When a robot thumb bends, its tip should curl too. The link you are to design does that, inside the thumb's middle bone.

Start from the lower pin. The upper pin lies 29.0 mm toward the tip and 3.9 mm toward the palm. Both are 2 mm pins in bronze bushes, 3 mm outside and 3 mm long, which press into the link. The slot is 3.2 mm wide at the lower end and 3.8 mm at the upper.

Keep clear of the tip joint. Its axis is 25.9 mm toward the tip and 0.3 mm toward the palm, and a coil spring 4 mm in diameter surrounds it in the same slot.

The thumb's pad may press with 30 N, 21 mm beyond the tip joint. The link acts on that joint at an arm of 3.2 mm, so allow 200 N of pull. 200 a year, dry indoor use.

A straight strip would be simplest, but it fails on space. The line between the pins passes 3.16 mm from the tip joint. With half a 2.5 mm strip taken off, 1.91 mm remains, and the spring's radius is 2 mm.

So the link runs straight to a knee beside the joint and then turns up to the upper pin. That leaves about 0.2 mm to the spring when the thumb is straight.

The knee stands 0.4 mm off the line of pull and adds a little bending. At 200 N the strip sees 27 MPa of tension and 26 MPa of bending, 53 MPa together, which half-hard 301 stainless takes easily.

It is laser cut from 3 mm sheet, so the knee costs nothing extra, and the thickness leaves 0.2 mm in the lower slot. The eyes are 4.6 mm across. Their 3 mm seats are reamed for the bushes and have a lead-in on one face.

CAD program (FreeCAD, mm):

```python
"""Thumb tip coupler.

It lies flat on the XY plane: x runs to the thumb's back, y to its tip. The lower pin is at (0.34, 4.05), not at the origin.
"""

import math
import FreeCAD as App
import Part
from FreeCAD import Vector


def polar(radius, angle, about=Vector(0, 0, 0)):
    return about + Vector(radius * math.cos(math.radians(angle)), radius * math.sin(math.radians(angle)), 0)


def up(point, length):
    return point + Vector(0, length, 0)


BUSH_SEAT = 3
LEAD_IN = 0.3
CURL = polar(4.7, 140)  # its pin in the end segment, from the end joint
COUPLER_T, COUPLER_W, EYE_R = 3, 2.5, 2.3
THUMB_FIRST = 30
BEND = Vector(-2.5, 0, 0)
BEND_STAY = polar(4.95, 55, BEND)
TIP_KNEE = Vector(-3.4, THUMB_FIRST - 1.5, 0)


def lead_ins(shape, d, way, *points):
    """Chamfers the mouths of holes that lie at these points and face that way."""
    for p in points:
        shape = shape.cut(Part.makeCone(d / 2 - LEAD_IN, d / 2 + LEAD_IN, 2 * LEAD_IN, p - way * (2 * LEAD_IN), way))
    return shape


def coupler_outline(path, width=COUPLER_W):
    """A flat link along the path, with an eye at each end, in the plane of the sheet.

    The path has one knee, which turns clockwise.
    """
    start, knee, end = path
    way_in = math.degrees(math.atan2(knee.y - start.y, knee.x - start.x))
    way_out = math.degrees(math.atan2(end.y - knee.y, end.x - knee.x))
    way_mid = (way_in + way_out) / 2
    half = width / 2
    spread = math.degrees(math.asin(half / EYE_R))  # from an eye's middle line to the link's side

    # inside of the knee
    corner = polar(half / math.cos(math.radians((way_in - way_out) / 2)), way_mid - 90, knee)
    # each arc anticlockwise: first, middle and last point
    end_eye = [polar(EYE_R, a, end) for a in (way_out - 180 + spread, way_out, way_out + 180 - spread)]
    knee_round = [polar(half, a, knee) for a in (way_out + 90, way_mid + 90, way_in + 90)]
    start_eye = [polar(EYE_R, a, start) for a in (way_in + spread, way_in + 180, way_in - spread)]

    edges = [
        Part.LineSegment(corner, end_eye[0]).toShape(),
        Part.Arc(*end_eye).toShape(),
        Part.LineSegment(end_eye[2], knee_round[0]).toShape(),
        Part.Arc(*knee_round).toShape(),
        Part.LineSegment(knee_round[2], start_eye[0]).toShape(),
        Part.Arc(*start_eye).toShape(),
        Part.LineSegment(start_eye[2], corner).toShape(),
    ]
    return Part.Face(Part.Wire(edges))


TIP_COUPLER_PATH = [BEND_STAY, TIP_KNEE, up(CURL, THUMB_FIRST)]
path = TIP_COUPLER_PATH
width = COUPLER_W

link = coupler_outline(path, width).extrude(Vector(0, 0, COUPLER_T))
for pin in (path[0], path[-1]):
    link = link.cut(Part.makeCylinder(BUSH_SEAT / 2, COUPLER_T + 2, pin - Vector(0, 0, 1)))
top = Vector(0, 0, COUPLER_T)
link = lead_ins(link, BUSH_SEAT, Vector(0, 0, 1), path[0] + top, path[-1] + top)

result = link
Part.show(result)
```
